The control head of our vacuum lifter is a stainless can, 140 mm outside with a 2 mm wall. Its plastic floor has to come off for cleaning, so the can's lower end needs a face to bolt it to. That is your part.

The floor is 140 mm across. A pilot, 94 mm in diameter and 3 mm high, rises from it and centres it. An O-ring of 100 mm bore and 2.5 mm cord lies in the floor's top face. Four M5 screws come up through the floor on a 61 mm radius, at 45, 135, 225 and 325 degrees, counted anticlockwise from the handle's side as seen from above, so that it fits one way only. An assembly 84 mm across stands on the floor and must pass into the can.

Vacuum reaches 40 kPa, and a 40 kg load hangs from the floor. Wiped daily; 60 a year.

A flat ring welded to the can's end does the job. It is 140 mm outside, flush with the can, so no ledge outside collects dirt. Inside the can it leaves a ledge 20.8 mm wide, which must be wiped while the floor is off. The bore is 94.4 mm: 0.4 mm of play on the pilot, and ample room for the 84 mm assembly. Between bore and rim there is a flat land for the O-ring.

At 5 mm thick the ring gives each M5 screw one diameter of thread. The 40 kg load is only about 100 N a screw, so that is plenty. The screws lie outside the O-ring and their holes open into the can, so the threads are a leak path and must be set with thread locker, fresh each time the floor goes back on.

I cut it by laser from 304, which welds to the can. The holes are drilled 4.2 mm and tapped in a jig after welding, so that heat can't pull them out of place. The laser must leave them out: the model draws them at the thread's full 5 mm.

The part in build123d (millimetres):

```python
"""Can flange. z = 0 is the face toward the floor, and x points to the handle. Welded on the can's end. The floor's O-ring seals on its face, and thread locker seals the screws."""

import math
from build123d import *

TUBE_BORE = 140
CAN_FLANGE_T = 5
PILOT_D = 94
PILOT_PLAY = 0.4
FLOOR_M, FLOOR_BOLT_R, FLOOR_SCREW_ANGLES = 5, 61, (45, 135, 225, 325)  # one is out of step, so the floor fits one way only
PITCH = {4: 0.7, 5: 0.8, 6: 1, 8: 1.25, 10: 1.5, 12: 1.75, 16: 2, 20: 2.5}
UP = (0, 0, 1)


def polar(r, angle):
    return (r * math.cos(math.radians(angle)), r * math.sin(math.radians(angle)))


def tapped(at, along, m, depth, thread=None, pitch=None):
    """A thread through a wall, or of that length in a blind hole."""
    return dict(at=at, along=along, d=round(m - (pitch or PITCH[m]), 2), depth=depth, tap=m, thread=thread, pitch=pitch or PITCH[m])


def drill(holes):
    """Takes the holes out of the part in hand, a tapped one at its thread's full diameter."""
    tools = []
    for h in holes:
        plane, d = Plane(h["at"], z_dir=h["along"]), h.get("ream") or h.get("tap") or h["d"]
        if h.get("thread"):
            point = h["depth"] + h["d"] / 2 / math.tan(math.radians(59))
            side = [(0, 0), (d / 2, 0), (d / 2, h["thread"]), (h["d"] / 2, h["thread"]), (h["d"] / 2, h["depth"]), (0, point)]
            tools.append(plane * Solid.revolve(Face(Wire.make_polygon([(r, 0, z) for r, z in side])), 360, Axis.Z))
        else:
            tools.append(Solid.make_cylinder(d / 2, h["depth"], plane))
    add(tools, mode=Mode.SUBTRACT)


def annulus(d, bore, length):
    """A ring or round tube along z."""
    with BuildPart() as part:
        with BuildSketch():
            Circle(d / 2)
            Circle(bore / 2, mode=Mode.SUBTRACT)
        extrude(amount=length)
    return part.part


FLOOR_BOLTS = [polar(FLOOR_BOLT_R, a) for a in FLOOR_SCREW_ANGLES]
CAN_FLANGE_HOLES = [tapped((x, y, 0), UP, FLOOR_M, CAN_FLANGE_T) for x, y in FLOOR_BOLTS]

with BuildPart() as rim:
    add(annulus(TUBE_BORE, PILOT_D + PILOT_PLAY, CAN_FLANGE_T))
    drill(CAN_FLANGE_HOLES)

result = rim.part
```
